Each end of a drone's landing skid needs a soft cover that meets the ground first, spreads the landing load and keeps the metal off stone.

The skid is a 25 mm tube, and its axis is to stand 23 mm above the floor. Measured from the skid's middle, a metal leg fitting of 30 mm diameter ends at 99.5 mm, and the tube ends at 384 mm. The cover must not creep off in use, yet customers replace it by hand.

A level 3 g landing puts 574 N on each cover. A tail-first one puts 670 N on the rear end of each skid. Wet grass, grit and sun are normal. We need 400 a year.

A plain foam tube does the whole job. It is 46 mm outside, which sets the skid's axis at 23 mm and leaves 8 mm between the leg fitting and flat ground before the foam gives.

The bore is 23.5 mm, 1.5 mm less than the skid. The stretched foam grips the tube with no glue or clip, and a worn pad pulls off by hand.

At 284.5 mm long it covers all the tube from the fitting to the end. The fitting stops it from creeping inward, and a tail-first landing still meets foam at the very tip.

The foam comes as extruded tube with an 11.25 mm wall, so each pad is one cut to length. How far it flattens under 670 N, and how long it lasts on grit, are to be tested.

The part in build123d (millimetres):

```python
"""Skid pad. Its x starts at the skid's end and runs inward to the leg fitting."""

from build123d import *

LEG_D = 25
LEG_Y = 77
PAD_D, PAD_GRIP, SKID_L = 46, 1.5, 768
TEE_L = 45
PAD_L, PAD_WALL = SKID_L / 2 - LEG_Y - TEE_L / 2, (PAD_D - LEG_D + PAD_GRIP) / 2


def tube(d, wall, length):
    """A length of tube along x."""
    with BuildPart(mode=Mode.PRIVATE) as stock:
        with BuildSketch(Plane.YZ):
            Circle(d / 2)
            Circle(d / 2 - wall, mode=Mode.SUBTRACT)
        extrude(amount=length)
    return stock.part


with BuildPart() as pad:
    add(tube(PAD_D, PAD_WALL, PAD_L))

result = pad.part
```
